Between the two gear pairs of a reducer runs one shaft that takes torque from a wheel and passes it to a larger one through a pinion. The datum is the first wheel's front face; distances run back from it.

- First wheel: 20 mm bore, hub at 0 to 30 mm, 6 mm key, fitted last from the front and secured there with a circlip, a 0.5 mm shim between. Its teeth press with 1 kN at 14 mm, 2 kN at starts.
- Spacer: 30 to 36 mm.
- Bearings, 20 mm bore: 36 to 50 and 122 to 137 mm.
- Driven wheel: 58 teeth, module 2, right-hand helix of 13.26 degrees, shift -0.3, teeth at 61 to 101 mm, centre distance 75 mm. The reduction is 3.87.
- Torque 53 N m at 544 rpm both ways, 105 N m at starts.
- Teeth cannot be ground after hardening.
- 4,000 a year.

The driven wheel and the centre distance call for 15 teeth, with a root only 27 mm across. A separate pinion on a 20 mm shaft would keep 13.5 - 12.8 = 0.7 mm over its keyway, so the teeth are cut on the shaft. It is turned from tempered 31CrMoV9 bar, hobbed and nitrided, which leaves the flanks true without grinding.

A profile shift of +0.3 matches the wheel. The teeth are 42 mm wide, 1 mm past the wheel at each end. The collars beside them are 26.5 mm, just under the root, so the hob runs out over them; they also stop both bearings.

The wheel's seat is ground to 19.99 mm, so the front bearing passes over it to its own tighter seat. A groove takes the circlip and a round-ended pocket the key. The pocket is the weakest place in torsion: taken as a 16.5 mm round, it sees 16 x 105,000 / (π x 16.5³) = 119 N/mm² at starts.

The model, in CadQuery:

```python
"""Pinion shaft, along z from front to back; the first wheel's front face, the brief's datum, lies at z = 89."""

from math import acos, atan, cos, degrees, pi, radians, sin, tan
import cadquery as cq

CENTRES = 75  # of both stages
FIT = 0.012  # interference of inner rings on k5 seats and of keys in P9 pockets
BACKLASH = 0.07  # off each tooth
BREAK = 0.5  # chamfer on turned edges
CENTRE_DEPTH = 3  # of the shafts' 60 degree centre holes

# second stage pinion
TEETH, WHEEL_TEETH = 15, 58
MODULE = 2
SHIFT = 0.3
HELIX = -degrees(acos(MODULE * (TEETH + WHEEL_TEETH) / (2 * CENTRES)))  # right-handed if positive
WIDTH = 42
PITCH_R = MODULE * TEETH / 2 / cos(radians(HELIX))
TIP_R = PITCH_R + MODULE * (1 + SHIFT)
LEAD = 2 * pi * PITCH_R / tan(radians(HELIX))

MESH_1_Z, MESH_2_Z = 103, 170
BEARINGS = {6204: (20, 47, 14), 6304: (20, 52, 15)}  # ISO 15: bore, outside, width
CLIPS = {20: (19, 1.3)}  # DIN 471: groove, its width
LAY_KEY = (6, 6, 28, 3.5)
SHIM = 0.5
LAY_BEARING_Z = (125, 211)

# first stage wheel
WHEEL_1_SEAT = 19.99
WHEEL_1_WIDTH = 20
HUB_LENGTH = 30
TEETH_FROM = 4
WHEEL_1_Z = MESH_1_Z - WHEEL_1_WIDTH / 2 - TEETH_FROM

LAY_Z, LAY_KEY_Z = WHEEL_1_Z - 4, WHEEL_1_Z + HUB_LENGTH / 2
PINION_2_Z = MESH_2_Z - WIDTH / 2
LAY_END_Z = LAY_BEARING_Z[1] + BEARINGS[6304][2]
LAY_SEAT = (LAY_Z, LAY_BEARING_Z[0] - 1)
LAY_STEPS = [
    (20 + FIT, LAY_BEARING_Z[0] + BEARINGS[6204][2]),
    (26.5, PINION_2_Z),
    (2 * TIP_R, PINION_2_Z + WIDTH),
    (26.5, LAY_BEARING_Z[1]),
    (20 + FIT, LAY_END_Z),
]
LAY_CLIP = (20, WHEEL_1_Z - SHIM)


def revolved(points):
    """A solid about z from (r, z)."""
    return cq.Workplane("XZ").polyline(points).close().revolve(360, (0, 0, 0), (0, 1, 0))


def tube(bore, d, z0, z1):
    return cq.Workplane("XY", origin=(0, 0, z0)).circle(d / 2).circle(bore / 2).extrude(z1 - z0)


def shaft_outline(start, steps):
    """(r, z) along a stepped shaft, with a chamfer at each outer corner."""
    points, rows = [], [(0, start), *steps, (0, None)]
    for (before_d, z), (after_d, _) in zip(rows, rows[1:]):
        before, after = before_d / 2, after_d / 2
        if after > before:
            points += [(before, z), (after - BREAK, z), (after, z + BREAK)]
        else:
            points += [(before, z - BREAK), (before - BREAK, z), (after, z)]
    return points


def centre_hole(end, way):
    return revolved([(0, end), (CENTRE_DEPTH * tan(radians(30)), end), (0, end + way * CENTRE_DEPTH)])


def tooth_gap(past=1):
    """What the hob takes between two teeth, on x at the middle of the gear's face."""
    pressure = atan(tan(radians(20)) / cos(radians(HELIX)))
    base, root, outside = PITCH_R * cos(pressure), TIP_R - 2.25 * MODULE, TIP_R + 0.2

    def involute(angle):
        return tan(angle) - angle

    def half(r):
        at_pitch = (pi / 2 - 2 * SHIFT * tan(radians(20)) + BACKLASH / MODULE) / TEETH
        return at_pitch - involute(pressure) + involute(acos(min(1, base / r)))

    radii = [root + (outside - root) * k / 5 for k in range(6)]
    left = [(r * cos(half(r)), r * sin(half(r))) for r in radii]
    right = [(x, -y) for x, y in left]

    length = WIDTH + 2 * past
    twist = 360 * length / LEAD
    return (
        cq.Workplane("XY", origin=(0, 0, MESH_2_Z - length / 2))
        .moveTo(*right[0])
        .spline(right[1:], includeCurrent=True)
        .threePointArc((outside, 0), left[-1])
        .spline(left[-2::-1], includeCurrent=True)
        .threePointArc((root, 0), right[0])
        .close()
        .twistExtrude(length, twist)
        .rotate((0, 0, 0), (0, 0, 1), -twist / 2)
    )


shaft = revolved(shaft_outline(LAY_Z, LAY_STEPS))
shaft = shaft.cut(tube(WHEEL_1_SEAT, 2 * WHEEL_1_SEAT, *LAY_SEAT))
shaft = shaft.cut(centre_hole(LAY_Z, 1)).cut(centre_hole(LAY_END_Z, -1))

# clip groove
clip_size, clip_face = LAY_CLIP
groove_d, groove_width = CLIPS[clip_size]
shaft = shaft.cut(tube(groove_d, clip_size + 1, clip_face - groove_width, clip_face))

# round-ended key pocket on x
key_width, key_height, key_length, key_depth = LAY_KEY
pocket = (
    cq.Workplane("YZ", origin=(WHEEL_1_SEAT / 2 - key_depth, 0, LAY_KEY_Z))
    .slot2D(key_length, key_width - FIT, 90)
    .extrude(key_height)
)
shaft = shaft.cut(pocket)

# pinion teeth
gap = tooth_gap()
for i in range(TEETH):
    shaft = shaft.cut(gap.rotate((0, 0, 0), (0, 0, 1), 360 * i / TEETH))

result = shaft
```
